Please design the frame of a guitar capo. It carries a rubber sleeve across the strings and, beside the neck, the pivots of a jaw and a lever.

Datum: the lever's pivot, x toward the right, z up.
- Lever pin: 2.5 mm, at (0, 0). The lever's fork is 5.0 mm wide inside. Its root is 4.4 mm from the pin, with 2.1 mm corners, and it swings almost 180 degrees round your end.
- Jaw pin: 1.7 mm, at (9.4, 25.9), in another 5.0 mm fork.
- Sleeve: from x = 0 to -57, centred at z = 44.4. Its bore will be made to suit you.
- Neck: keep x below 2 clear from z = 12 to 39.

The strings push the sleeve up with 50 N at x = -24, now and then 100 N. The jaw pin then carries 50 N and the lever pin 90 N. Hands are sweaty. We need 30,000 a year.

One bent bar joins all three places without a joint. I use half-hard brass with rounded edges, 4.8 mm wide to run in the 5.0 mm forks and 4.2 mm deep. The load's arm to the bend is 35 mm, so 50 x 35 = 1,750 N·mm on 13 mm³ gives about 135 MPa, against a yield near 350. Double load still stays below yield.

The bar turns 110 degrees at a centre-line radius of 12 mm, nearly three times its depth, which half-hard brass stands. The bend starts 2.5 mm past the jaw hole's centre, so the hole stays in straight bar. Both holes, 2.6 and 1.8 mm, are drilled in one jig after bending, which keeps their spacing true.

The lower end stops 2.4 mm past the lever's pin. Its corners swing at 3.2 mm, inside the fork's 4.4 mm root. The top end has a 30 degree chamfer to lead the sleeve on. Tumbling and nickel plating deal with sharp edges and sweat.

CAD program (OpenSCAD, mm):

```openscad
// Frame.

$fn = 96;

BAR_DEPTH = 4.2;
BAR_EDGE = 0.8;
BAR_WIDTH = 4.8;
ARM_ANGLE = 70;
BEND_R = 12;
SIDE_ARM = 30.1;
TOP_ARM = 56.3;
ARM_END = 2.4;  // beyond the lever's pivot
LEAD_IN = 0.5;  // chamfer that takes the sleeve on
LEAD_ANGLE = 30;
PIVOT_SPACING = 27.6;
JAW_SHANK = 1.7;
LEVER_SHANK = 2.5;
RIVET_PLAY = 0.1;

BEND_ANGLE = 180 - ARM_ANGLE;
LEAD_LENGTH = LEAD_IN / tan(LEAD_ANGLE);
eps = 0.01;

module section() {
    offset(r = BAR_EDGE) offset(delta = -BAR_EDGE)
        square([BAR_DEPTH, BAR_WIDTH], center = true);
}

// Turns an extrusion to run along +x, with the bar's width along z.
module along_x() {
    rotate([90, 0, 90]) children();
}

module side_arm() {
    translate([-ARM_END, 0, 0])
        along_x() linear_extrude(ARM_END + SIDE_ARM + eps) section();
}

module bend() {
    rotate(-90)
        rotate_extrude(angle = BEND_ANGLE, $fn = 360)
            translate([BEND_R, 0]) section();
}

module top_arm() {
    along_x() hull() {
        translate([0, 0, -eps])
            linear_extrude(TOP_ARM - LEAD_LENGTH + eps) section();
        linear_extrude(TOP_ARM) offset(delta = -LEAD_IN) section();
    }
}

// The side arm lies along +x from the lever's pivot, the side view in XY.
module bar() {
    side_arm();
    translate([SIDE_ARM, BEND_R, 0]) {
        bend();
        rotate(BEND_ANGLE) translate([0, -BEND_R, 0]) top_arm();
    }
}

module lever_hole() {
    cylinder(d = LEVER_SHANK + RIVET_PLAY, h = 2 * BAR_WIDTH, center = true);
}

module jaw_hole() {
    translate([PIVOT_SPACING, 0, 0])
        cylinder(d = JAW_SHANK + RIVET_PLAY, h = 2 * BAR_WIDTH, center = true);
}

rotate([90, 0, 0]) rotate(ARM_ANGLE)
    difference() {
        bar();
        lever_hole();
        jaw_hole();
    }
```
